Two small front wheels let a mower turn on the spot, and each needs a tread that grips damp grass without tearing it. It must roll at 86 mm diameter. The moulded plastic wheel offers a rim that grows from 71.6 to 72.3 mm across; measured inward from the wheel's outer face, it runs from 0.8 to 33 mm. The rim's back face, about 3.8 mm wide, may be used too. A steel leg passes 41 mm from that outer face. Each wheel carries up to 83 N, turns at 100 rpm and is scrubbed sideways whenever the mower turns. Yearly need: 8,000.

Sideways scrubbing is what would pull this tyre off, so I do not stretch it on. Natural rubber, tough and elastic, is pressed and vulcanised straight onto the primed wheel. A lip 2 mm deep hooks behind the rim's back face, so the tyre cannot creep outward even if the bond starts to fail.

Over the 72 mm rim it builds 7 mm of rubber to reach 86 mm. The tread is crowned: 6 and 30 mm from the wheel's outer face it is 1.3 mm lower in radius than in the middle, so the wheel pivots on its centre and its edges do not cut the turf. The inner side ends 35.5 mm from the wheel's outer face, over 5 mm short of the leg.

For grip there are 14 grooves on each half, 1.8 mm wide. Their floors fall toward the sides, so that mud can work its way out. The two halves are staggered by half a pitch, which keeps the rolling even.

CAD program (build123d, mm):

```python
"""Caster tyre."""

from build123d import *

TYRE_HOOK = (2, 3)  # behind the rim: the lip's depth under CASTER_DISC_R, and the width left within CASTER_W, of which the lip fills 2.5
CASTER_R = 43
CASTER_W = 36
CASTER_DISC_R = 36
CASTER_GROOVES = 14
CASTER_RIM_Z = TYRE_HOOK[1] - CASTER_W


def section(points, plane=Plane.XZ):
    """A sketch through points, upright unless another plane is named; a third number rounds its corner."""
    face = Face(Wire.make_polygon([Vector(*point[:2]) for point in points]))
    for x, y, radius in (point for point in points if len(point) == 3):
        face = face.fillet_2d(radius, [face.vertices().sort_by_distance((x, y, 0))[0]])
    return plane * face


r, hook, half = CASTER_DISC_R, CASTER_DISC_R - TYRE_HOOK[0], CASTER_W / 2
with BuildPart() as tyre:
    with BuildSketch(Plane.XZ):
        with BuildLine():
            Polyline((r + 1.5, -CASTER_W + 0.5), (r - 0.5, -CASTER_W + 0.5), (hook, CASTER_RIM_Z - 1), (hook, CASTER_RIM_Z), (r + 0.15, CASTER_RIM_Z), (r - 0.2, -0.8), (r + 1.5, -0.8))
            TangentArc((r + 1.5, -0.8), (CASTER_R - 1.3, -6), tangent=(1, -0.1))
            ThreePointArc((CASTER_R - 1.3, -6), (CASTER_R, -half), (CASTER_R - 1.3, 6 - CASTER_W))
            TangentArc((r + 1.5, -CASTER_W + 0.5), (CASTER_R - 1.3, 6 - CASTER_W), tangent=(1, 0.1))
        make_face()
    revolve(axis=Axis.Z)
    for side, start in ((1, 0), (-1, 180 / CASTER_GROOVES)):
        groove = [(CASTER_R - 1.2, -half + side * 1), (CASTER_R + 1, -half + side * 1), (CASTER_R + 1, -half + side * (half - 1)), (CASTER_R - 3.2, -half + side * (half - 1))]
        with PolarLocations(0, CASTER_GROOVES, start):
            add(Solid.extrude(section(groove, Plane.XZ.offset(-0.9)), (0, -1.8, 0)), mode=Mode.SUBTRACT)

result = tyre.part
```
